Inside a robot's forearm joint, a torch cable and four leads pass through a gear unit whose hollow input spins at up to 2,450 rpm. They must never touch it. The datum is the unit's output face; forward is toward the forearm.

- The spinning bore is Ø56 and reaches 126 behind the datum; a pulley on its end, bored Ø59, reaches 140.
- Behind it stands a fixed sheet guard with a Ø57 hole. Its rear face is 151 behind the datum, and the leads come in from there.
- The forearm bolts on the output face. It has a Ø54 bore, 34 deep, with a recess Ø64.4 and 3 deep at its mouth.
- The cable is 24 thick. The leads are 5 thick and lie 19 off the axis.
- The part rolls with the forearm, ±150°. 400 a year.

Between leads that reach out to 21.5 and a spinning bore of radius 28 there are 6.5 mm. I give the sleeve a bore of 50 and an outside of 53.8. That leaves 3.5 to the leads and 1.1 to the spinning input, with a wall of 1.9.

Acetal doesn't chafe the cables, and it is turned from tube in light cuts, as so thin a wall gives under the tool.

A collar Ø64 and 3 thick fills the recess in the forearm and is clamped when the forearm is bolted on, so no extra fastener is needed. The sleeve reaches 12 forward into the forearm's bore, which centres it. It runs 155 back, 4 past the guard, so the leads enter it before they come near anything that spins. The rear mouth is flared by 1 mm.

CAD program (OpenSCAD, mm):

```openscad
// J4 sleeve. Guards the cables from the spinning input of the reducer; its collar is clamped under the forearm.
// Drawn along z, with forward toward +z and the unit's output face at z = 228

$fn = 96;

J4_OUTPUT = 228;
GUARD_X = 79;
SLEEVE_BORE = 50;
SLEEVE_D = 54;
SLEEVE_REAR = GUARD_X - 6;
SLEEVE_FRONT = J4_OUTPUT + 12;
J4_SLEEVE = [
    [SLEEVE_BORE / 2 + 1, SLEEVE_REAR],
    [SLEEVE_D / 2 - 0.1, SLEEVE_REAR],
    [SLEEVE_D / 2 - 0.1, J4_OUTPUT],
    [32, J4_OUTPUT],
    [32, J4_OUTPUT + 3],
    [SLEEVE_D / 2 - 0.1, J4_OUTPUT + 3],
    [SLEEVE_D / 2 - 0.1, SLEEVE_FRONT - 0.5],
    [SLEEVE_D / 2 - 0.6, SLEEVE_FRONT],
    [SLEEVE_BORE / 2, SLEEVE_FRONT],
    [SLEEVE_BORE / 2, SLEEVE_REAR + 2]
];

rotate_extrude() polygon(J4_SLEEVE);
```
